A motor's sheet-metal shroud is slid on from behind over tall connectors, so its top has a long opening, 108 mm wide, that runs out through the front edge. Once the shroud is in place, something must tie the two free edges together near the front, or they can spread and rattle in the fan's air.

Both edges are flat and level from 57 to 86 mm on either side of the middle. Each has an M3 thread 65.5 mm from the middle. Folded sheet varies by a few tenths. The part comes off whenever the fan is serviced, and it lies in plain view. 1,500 a year.

The tie works in tension across a flat gap, so a flat strip is enough. It is laser-cut from 1.5 mm DC01, tumbled to take off the sharp edges, and painted.

At 146 mm long it bridges the 108 mm opening and rests on 16 mm of each edge. The ends stop 13 mm short of the bends at the shroud's corners. The strip is 17 mm wide.

One screw at each end, 131 mm apart, holds it. The holes are 4 mm for M3, so 0.5 mm of play all round takes up the variation of the folded sheet. Two small screws also make it quick to remove before the shroud slides back over the connectors.

The model, in FreeCAD:

```python
"""Strap."""

import math
import FreeCAD as App
import Part
from FreeCAD import Vector

CLEAR = {3: 3.4, 4: 4.5, 5: 5.5, 8: 9}  # clearance holes, ISO 273
SHEET = 1.52
STRAP_W = 17
STRAP_L = 146
STRAP_SPAN = 131


def polar(radius, angle):
    return radius * math.cos(math.radians(angle)), radius * math.sin(math.radians(angle))


def circle_of(diameter, count, start=0):
    return [polar(diameter / 2, start + 360 * k / count) for k in range(count)]


strap = Part.makeBox(STRAP_W, STRAP_L, SHEET, Vector(-STRAP_W / 2, -STRAP_L / 2, 0))
corners = [e for e in strap.Edges if abs(e.Length - SHEET) < 1e-6]
strap = strap.makeFillet(1, corners)

for x, y in circle_of(STRAP_SPAN, 2, 90):
    strap = strap.cut(Part.makeCylinder(CLEAR[3] / 2 + 0.3, SHEET + 2, Vector(x, y, -1)))

result = strap
Part.show(result)
```
